A vision processor giving off 5 W works inside the sealed body of a robotic mower, and its heat has to leave through an opening in the floor, in air of up to 40 °C. From the processor's centre, the opening reaches 30.5 mm fore and aft and 68 to each side, with 12 mm corners. Four fixing bosses, for 3.5 mm thread-forming screws, stand at (-39, ±50), (39, -30) and (39, 48), x forward and y left. Heights count from their tops: the opening's collar is 1.2 below and takes a 1.5 mm rubber gasket; the floor's underside is 14.2 below. The circuit board lies 10 above, on M3 screws at (±28, ±55), with the 17 mm square processor hanging 2 mm under it and a soft pad, 20 by 20 by 3, to fill the gap. A dome 41 mm across stands at (63.5, -85). Water jets reach the underside. 60,000 a year.

With 5 W and no fan, the part needs surface in the outside air. A die casting in A380 gives plate, fins and board posts in one shot, and 60,000 a year pays for the die.

A 3 mm plate, 89 by 150 mm, covers the opening and clamps the gasket. Its front corners have an 18 mm radius, which keeps the plate about 8 mm from the dome. Eleven long fins, 15.2 mm deep at 11.4 pitch, and a short one at each end hang through the opening and end 1 mm below the floor. They taper from 3.4 to 2 mm to leave the die. Fins and plate offer about 0.03 m²; at 6 W/m²K that means 5 / (6 × 0.03) = 28 K above the air, an estimate to be tested.

A raised block under the processor has a shallow seat that holds the pad and squeezes it to 2.6 mm. Four posts carry the board; their holes are drilled and tapped M3 after casting. Powder coat protects it from wet grass.

The model, in CadQuery:

```python
"""Heat sink. x is forward, y left and z up; the processor's centre lies at (316.5, -20), and the fixing bosses' tops at z = 118.2."""

import cadquery as cq

WALL = 3
ST35_CLEAR = 3.9  # clearance hole of a thread-forming screw
FLOOR_Z = 104
SINK_X = (286, 347)
SINK_Y = (-88, 48)
SINK_Z = 118.2
SINK_FINS = 11
SINK_PITCH = 11.4
SINK_SCREWS = [(277.5, -70), (277.5, 30), (355.5, -50), (355.5, 28)]
BRAIN = (316.5, -20)
BRAIN_Z = 128.2
BRAIN_HOLES = (28, 55)


def rounded(length, width, radius):
    return cq.Sketch().rect(length, width).vertices().fillet(radius)


def level(z):
    return cq.Workplane("XY", origin=(0, 0, z))


def brain_screws():
    return [(BRAIN[0] + a * BRAIN_HOLES[0], BRAIN[1] + b * BRAIN_HOLES[1]) for a in (1, -1) for b in (1, -1)]


def heat_sink_casting():
    top = SINK_Z + WALL
    centre, middle = sum(SINK_X) / 2, sum(SINK_Y) / 2
    length, width = SINK_X[1] - SINK_X[0], SINK_Y[1] - SINK_Y[0]
    fin_height = SINK_Z - (FLOOR_Z - 1)

    plate = (
        cq.Sketch()
        .rect(length + 28, width + 14)
        .vertices(">X")
        .fillet(18)
        .reset()
        .vertices("<X")
        .fillet(8)
    )
    sink = level(SINK_Z).pushPoints([(centre, middle)]).placeSketch(plate).extrude(WALL, taper=3)

    fins = [(centre, middle + (k - SINK_FINS // 2) * SINK_PITCH) for k in range(SINK_FINS)]
    short_fins = [(centre, SINK_Y[0] + 3.6), (centre, SINK_Y[1] - 3.6)]  # a short fin at each end
    for points, fin_length in (
        (fins[1:-1], length - 4),
        ([fins[0], fins[-1]], length - 7),
        (short_fins, 29),
    ):
        sink = sink.union(
            level(SINK_Z)
            .pushPoints(points)
            .placeSketch(rounded(fin_length, 3.4, 1.6))
            .extrude(-fin_height, taper=2.6)
        )

    # under the processor, with a seat for the pad
    sink = sink.union(level(top).pushPoints([BRAIN]).placeSketch(rounded(26, 26, 3)).extrude(3.2, taper=8))
    sink = sink.cut(level(top + 2.4).pushPoints([BRAIN]).placeSketch(rounded(20.2, 20.2, 1)).extrude(0.8, taper=-8))

    sink = sink.union(level(top).pushPoints(brain_screws()).circle(6.8 / 2).extrude(BRAIN_Z - top, taper=2))
    return sink.cut(level(SINK_Z).pushPoints(SINK_SCREWS).circle((ST35_CLEAR + 0.4) / 2).extrude(WALL, taper=3))


def make_heat_sink():
    bore = (
        cq.Workplane("XZ")
        .polyline(
            [
                (0, BRAIN_Z),
                (1.5, BRAIN_Z),
                (1.5, BRAIN_Z - 6.2),
                (1.25, BRAIN_Z - 6.2),
                (1.25, BRAIN_Z - 7.8),
                (0, BRAIN_Z - 8.55),
            ]
        )
        .close()
        .revolve(360, (0, 0), (0, 1))
        .val()
    )
    bores = cq.Workplane("XY").pushPoints(brain_screws()).eachpoint(lambda loc: bore.moved(loc))
    return heat_sink_casting().cut(bores)


result = make_heat_sink()
```
